A thumb slide on a reel's crank housing pulls a latch free to change gear. Everything is measured from the crank's axis and the housing's deck, which is 2.2 mm thick and ends 34 mm out. A round hub of 15.2 mm radius rises from the deck. A slot in the deck runs from 21.95 to 30.15 mm and is 6.3 mm wide. Below it, 5.6 mm under the deck's top, lies a 1.2 mm latch plate, to be held at 26 mm by a 2.2 x 6.5 mm tapping screw from beneath. A 3 mm coil spring under the deck pushes the slide outward with 3 N. From rest it moves 0.8 mm toward the hub and 0.7 mm away from it. Wet thumbs push with up to 25 N, in sun and salt spray; 4,000 are wanted a year.

Thumb pad, spring seat and screw post fit in one moulding, so I choose black PA6-GF30: tough enough for a self-tapping screw, and salt doesn't touch it.

The post goes down through the slot to the latch plate. It is 6.5 mm long, which leaves the slot room for both strokes, and 6 mm wide, which guides it with 0.15 mm each side. A 1.7 mm pilot hole, 6 mm deep, leaves over 2 mm of wall round it. The post's inner face takes the spring.

The pad lies 0.1 mm above the deck, so it slides on no more than it must. Toward the hub it ends in an arc of 16.3 mm radius, which still clears the hub after the 0.8 mm stroke. It is 1.5 mm thick under the thumb and rises to 3.2 mm at the outer end, a ridge that a wet thumb can push against. Its sides lean by 8 degrees and draw easily.

The model, in FreeCAD:

```python
"""Release slide. The crank's axis is z, and x points outward along the slot; the deck's top is at z = 61, not at 0."""

import math

import FreeCAD as App
import Part
from FreeCAD import Vector

DRAFT = 1
ARM_HUB = 15.5
HOUSING_L = 34
DECK = (58.8, 61)
LATCH_Z = (54.2, 55.4)
LATCH_IN = 0.8
POST_X, POST_SIZE, SLIDE_PILOT = 26, (6.5, 6), 1.7  # the release slide's post

top = DECK[1] + 0.1


def outline(inset, z):
    """The slide's outline at height z, drawn in by inset, with its outer corners rounded."""
    slant = math.atan2(11 - 7.2, HOUSING_L - 0.5 - 10)
    r = 2.5 - inset
    cx = HOUSING_L - 0.5 - 2.5
    cy = 7.2 + 2.5 * math.tan(slant) - 2.5 / math.cos(slant)
    end = math.pi / 2 - slant
    a, b, c = [Vector(cx + r * math.cos(t), cy + r * math.sin(t), z) for t in (0, end / 2, end)]
    d = Vector(10 - inset * math.sin(slant), 11 - inset * math.cos(slant), z)
    a2, b2, c2, d2 = [Vector(p.x, -p.y, z) for p in (a, b, c, d)]
    return Part.Wire([
        Part.LineSegment(d2, c2).toShape(),
        Part.Arc(c2, b2, a2).toShape(),
        Part.LineSegment(a2, a).toShape(),
        Part.Arc(a, b, c).toShape(),
        Part.LineSegment(c, d).toShape(),
        Part.LineSegment(d, d2).toShape(),
    ])


inset = 3.2 * math.tan(math.radians(8))
slide = Part.makeLoft([outline(0, top), outline(inset, top + 3.2)], True, True)
hub = Part.makeCone(ARM_HUB + LATCH_IN, ARM_HUB + LATCH_IN + inset, 3.2, Vector(0, 0, top))
# the cone's seam faces away from the slide
slide = slide.cut(hub.rotated(Vector(0, 0, 0), Vector(0, 0, 1), 180))

# hollowed for the thumb
hollow = Part.Face(Part.makePolygon([
    Vector(0, -15, top + 1.5),
    Vector(HOUSING_L - 8, -15, top + 1.5),
    Vector(HOUSING_L - 2, -15, top + 3.5),
    Vector(HOUSING_L - 2, -15, top + 4.5),
    Vector(0, -15, top + 4.5),
    Vector(0, -15, top + 1.5),
])).extrude(Vector(0, 30, 0))
bend = [e for e in hollow.Edges if abs(e.CenterOfMass.x - (HOUSING_L - 8)) < 1e-6]
slide = slide.cut(hollow.makeFillet(5, bend))

sections = []
for z in (top, LATCH_Z[1]):
    draw_in = (top - z) * math.tan(math.radians(DRAFT / 2))
    x, y = POST_SIZE[0] / 2 - draw_in, POST_SIZE[1] / 2 - draw_in
    sections.append(Part.makePolygon([
        Vector(POST_X - x, -y, z),
        Vector(POST_X + x, -y, z),
        Vector(POST_X + x, y, z),
        Vector(POST_X - x, y, z),
        Vector(POST_X - x, -y, z),
    ]))
post = Part.makeLoft(sections, True, True)
pilot = Part.makeCylinder(SLIDE_PILOT / 2, top + 0.3 - LATCH_Z[1], Vector(POST_X, 0, LATCH_Z[1]))

result = slide.fuse(post).cut(pilot).removeSplitter()
Part.show(result)
```
